The magnetic core of a ten-pole servo rotor is a bonded stack 84 mm long, built from this sheet at 1.68 million a year. It is shrunk onto a 30.05 mm shaft seat whose keyway is 6 mm wide with its floor 13.2 mm from the axis, and carries arc magnets 4 mm thick with a 33.75 mm inner radius, each 26° wide, in ten rows 36° apart that must be located round the rim. Peak torque is 25 N m and top speed 3,000 rpm; the surrounding stator sheets have a 77.5 mm bore, and the cost of steel matters.

Steel cost decides the process. Over its ridges the sheet is 69.7 mm across, so it can be punched from the disc that the stator's 77.5 mm bore throws away, in the same die. That fixes the material as the stator's 0.5 mm M400-50A, 168 to the stack.

The rim is 67.5 mm, to suit the magnets' inner radius. Ten ridges, 5.7 mm wide and 1 high, stand in the 10° gaps between rows with about 0.1 mm each side, so they set the magnets' spacing while the glue cures.

The bore is 30.00, giving 0.05 of shrink. A tab 5.94 mm wide reaches to 13.4 mm from the axis, 0.2 short of the keyway's floor; it lines up the sheets and backs up the grip.

Five 8 mm holes at 22.5 mm radius lighten the core. They leave 7.25 mm of steel between themselves and the rim, which carries half a pole's flux at about 1 T, far from saturation.

The model, in CadQuery:

```python
"""Rotor lamination."""

import math
import cadquery as cq

CORE_SEAT_D = 30
TAB_W, TAB_WAY_DEPTH = 6, 1.8  # the keyway for the rotor sheets
SHEET_T = 0.5
POLES = 10
ROTOR_D = 67.5
PIP_W, PIP_H = 5.7, 1  # the ridges between the magnets
ROTOR_HOLE_R, ROTOR_HOLE_D, ROTOR_HOLE_ANGLES = 22.5, 8, range(54, 360, 72)


def polar(r, angle):
    return r * math.cos(math.radians(angle)), r * math.sin(math.radians(angle))


def around(r, angles):
    return [polar(r, a) for a in angles]


ROTOR_HOLES = around(ROTOR_HOLE_R, ROTOR_HOLE_ANGLES)

pips = (
    cq.Workplane("XY")
    .polarArray(ROTOR_D / 2, 180 / POLES, 360, POLES)
    .rect(2 * PIP_H, PIP_W)
    .extrude(SHEET_T)
    .edges("|Z")
    .fillet(0.4)
)
tab = (
    cq.Workplane("XY")
    .center(0, CORE_SEAT_D / 2 + 0.2)
    .rect(TAB_W - 0.06, 2 * TAB_WAY_DEPTH)
    .extrude(SHEET_T)
    .edges("|Z")
    .fillet(0.4)
)
holes = cq.Workplane("XY").pushPoints(ROTOR_HOLES).circle(ROTOR_HOLE_D / 2).extrude(SHEET_T)

lamination = (
    cq.Workplane("XY")
    .circle(ROTOR_D / 2)
    .circle(CORE_SEAT_D / 2)
    .extrude(SHEET_T)
    .union(pips)
    .union(tab)
    .cut(holes)
)

result = lamination
```
